- Gives a small robot vacuum's wheel its grip on hard floors, carpet and door sills.
- Datum: the rim's middle plane, z = 0, and the wheel's axis.
- Rim, rigid ABS: radius 30.6 mm at the middle, falling to 30.5 mm near the sides, z = ±8 mm, where a 0.4 mm bevel breaks each edge. A ring 2 mm wide stands to radius 31.5 mm. From it ten cross keys a side, 2 mm wide, run out to z = ±5 mm at radius 31.4 mm.
- Overall diameter 70 mm, which sets the vacuum's speed.
- A fixed mudguard lies at radius 36.4 mm.
- The gearbox's back lies at z = -9.4 mm, 1.4 mm from the rim; the axle's float can take 0.2 mm of that.
- Carries 16 N of weight and 16 N sideways, with 0.75 N m of torque at worst.
- Must not mark floors or come off.
- 300,000 a year.

Grip has to come from a soft tread that cannot creep on its rim. I mould TPE directly over the ABS, so it fills round the ring and keys and needs no glue or stretching. At the worst torque the rim passes 0.75 / 0.0306 = 24.5 N through 20 cross keys, about 1.2 N each.

The tread floor is at radius 32.8 mm, which leaves 2.2 mm of rubber on the rim and 1.3 mm over the ring. Lugs 2.2 mm high bring it to 35 mm, 1.4 mm inside the mudguard. They narrow from about 6 mm at the foot to about 4.4 mm at the top, before its edges are rounded, so they stay stiff at the root.

There are two rows of 20, staggered by half a pitch, so a new lug lands every 5.5 mm of travel. Their shoulders are bevelled by 0.7 mm. The tyre stops 0.4 mm short of each side of the rim.

The part in CadQuery (millimetres):

```python
"""Tyre. The wheel's axis is Z, which runs away from the gearbox; the rim's middle plane, z = 0 in the brief, lies at z = 29.4 mm here."""

import cadquery as cq

WALL = 1.5
SEAM = 18.5
FLOOR = SEAM + WALL
WHEEL_R = 35
TREAD_R = 32.8
RIM_R = 30.6
WHEEL_GAP = 1.4  # from the back of the gearbox to the rim; the tyre starts RIM_SEAM further off. The axle's float takes 0.2 of it
TYRE_FROM = FLOOR + WHEEL_GAP
TYRE_WIDTH = 16
LUGS = 20
LUG_TOP = 4.2
LUG_FOOT = 6.4
LUG_BEVEL = 0.7
RIM_SEAM = 0.4
TYRE_MID, WHEEL_FACE = TYRE_FROM + TYRE_WIDTH / 2, TYRE_FROM + TYRE_WIDTH
KEY_HEIGHT = 0.9
KEY_WIDTH = 2
WHEEL_RIBS = 10


def turned(profile):
    """A round body from its (radius, level) corners."""
    return cq.Workplane("XZ").polyline(profile).close().revolve(360, (0, 0, 0), (0, 1, 0))


def around(body, count):
    """Copies of the body, evenly spaced about the axle."""
    return cq.Workplane("XY").polarArray(0, 0, 360, count).eachpoint(lambda loc: body.val().moved(loc))


def rim_envelope():
    """The wheel's outside, on which the tyre is moulded: a ring and cross keys hold it."""
    low, high, half = RIM_R - 0.1, RIM_R + KEY_HEIGHT, KEY_WIDTH / 2
    rim = turned([(0, TYRE_FROM), (low, TYRE_FROM), (RIM_R, TYRE_MID - half), (high, TYRE_MID - half), (high, TYRE_MID + half), (RIM_R, TYRE_MID + half), (low, WHEEL_FACE), (0, WHEEL_FACE)])
    key_from, key_to = RIM_R - 1, high - 0.1
    key = (
        cq.Workplane("XY", origin=((key_from + key_to) / 2, 0, TYRE_MID))
        .rect(key_to - key_from, KEY_WIDTH)
        .extrude(WHEEL_FACE - 3 - TYRE_MID, taper=1)
    )
    rim = rim.union(around(key, WHEEL_RIBS))
    return rim.union(around(key.mirror("XY", (0, 0, TYRE_MID)), WHEEL_RIBS))


def make_tyre():
    side = WHEEL_FACE - RIM_SEAM
    middle = cq.Workplane("XY", origin=(0, 0, TYRE_MID))
    lug = (
        middle.polyline([(TREAD_R - 0.5, -LUG_FOOT / 2), (WHEEL_R + 0.2, -LUG_TOP / 2), (WHEEL_R + 0.2, LUG_TOP / 2), (TREAD_R - 0.5, LUG_FOOT / 2)])
        .close()
        .extrude(side - TYRE_MID)
        .intersect(middle.circle(WHEEL_R).extrude(side - TYRE_MID))
        .edges("|Z")
        .filter(lambda e: e.Center().x > TREAD_R and abs(e.Center().y) > 0.01)
        .fillet(0.6)
    )
    row = middle.circle(TREAD_R).extrude(side - TYRE_MID).union(around(lug, LUGS))
    row = row.cut(turned([(TREAD_R + 0.1, side), (WHEEL_R + 0.1, side - LUG_BEVEL), (WHEEL_R + 0.1, side)]))  # the lugs' shoulders
    other_row = row.mirror("XY", (0, 0, TYRE_MID)).rotate((0, 0, 0), (0, 0, 1), 180 / LUGS)
    return row.union(other_row).cut(rim_envelope())


result = make_tyre()
```
